The last gear in a toy's dart launcher turns a cam that releases five darts in a turn. It runs one way at about 63 rpm. Rated torque is 0.05 N m and the peak 0.14 N m.

All heights are along its axis from the case's joint, downwards negative, in mm. A 12-tooth pinion drives it (module 0.5, 20 degrees, profile shift +0.3, at 11.0 centres); its teeth span −10.5 to −16.5. The reduction here is 32 to 12. The gear's bearing is a plain hole in the plastic case, 6.6 across, from −15.2 to −19.4. Outside the case sits the cam, pressed on from below; it has a 4.34 square hole from −19.8 to −22.8. Under the cam's hub, a post on the launcher's breech plate ends at −23.1. Above the gear lies the 36-tooth wheel that is in one piece with the pinion, 18.7 across, from −8 to −10.5, and over that the motor, whose underside is at −7.6. The nearest case rib is 9 from the axis. Greased at assembly, never again. 100,000 a year.

Gear, journal and cam drive go in one piece, so nothing can slip between them. It is injection moulded in acetal, which runs in the ABS case with grease and no bush.

The 32 teeth are 3.5 mm wide, from −11.5 to −15, well inside the pinion's length. At the peak they carry 140 / 8 = 17.5 N, or 5 N per millimetre of width. A shift of −0.3 answers the pinion's +0.3 and keeps the 11 mm centres.

The journal is 6.4 mm across, for 0.2 mm of play in the case. Below it a 4.4 mm square enters the cam's 4.34 mm hole with a light press. It carries the torque on its flats and needs no screw: should the press relax, the post 0.3 mm below the cam keeps it on.

A solid shaft of 6.4 mm would sink and shrink unevenly. A tapered core, 2.4 mm across at the top, runs down to 1.2 mm from the end and leaves walls of about 2 mm in the journal.

The part in CadQuery (millimetres):

```python
"""Cam gear."""

import math
import cadquery as cq

RIB_DRAFT = 0.75
MODULE, SHIFT, BACKLASH = 0.5, 0.3, 0.06
CAM_GEAR_T = 32
CAM_GEAR_Z = (-11.5, -15)
CAM_Z = (-19.8, -22.8)
CAM_SQUARE = 4.4
CAM_SHAFT = 6.4


def lean(length, draft):
    return abs(length) * math.tan(math.radians(draft))


def polar(r, angle):
    return r * math.cos(math.radians(angle)), r * math.sin(math.radians(angle))


def gear(teeth, z0, z1, shift=0, backlash=BACKLASH):
    """Involute spur teeth, one of them on +x."""
    alpha, r = math.radians(20), MODULE * teeth / 2
    base, root, tip = r * math.cos(alpha), r - MODULE * (1.25 - shift), r + MODULE * (1 + shift)

    def involute(a):
        return math.tan(a) - a

    def wide(at):
        half = (math.pi / 2 + 2 * shift * math.tan(alpha) - backlash / MODULE) / teeth
        return math.degrees(half + involute(alpha) - involute(math.acos(min(base / at, 1))))

    flank = [(at, wide(at)) for at in (root, (max(root, base) + tip) / 2, tip)]
    flanks = [[polar(at, 360 * k / teeth + s * a) for at, a in flank[::-s]] for k in range(teeth) for s in (-1, 1)]
    profile = cq.Workplane("XY", origin=(0, 0, z0)).moveTo(*flanks[-1][-1])
    for start, middle, end in flanks:
        profile = profile.lineTo(*start).threePointArc(middle, end)
    return profile.close().extrude(z1 - z0)


top, low = CAM_GEAR_Z
shaft = cq.Workplane("XY", origin=(0, 0, low)).circle(CAM_SHAFT / 2).extrude(CAM_Z[0] - low)
square = cq.Workplane("XY", origin=(0, 0, CAM_Z[0])).rect(CAM_SQUARE, CAM_SQUARE).extrude(CAM_Z[1] - CAM_Z[0])

bore_depth = top + 1 - (CAM_Z[1] + 1.2)
bore = cq.Solid.makeCone(
    2.4 / 2, 2.4 / 2 - lean(bore_depth, RIB_DRAFT), bore_depth, cq.Vector(0, 0, top + 1), cq.Vector(0, 0, -1)
)

result = gear(CAM_GEAR_T, low, top, -SHIFT).union(shaft).union(square).cut(cq.Workplane(obj=bore))
```
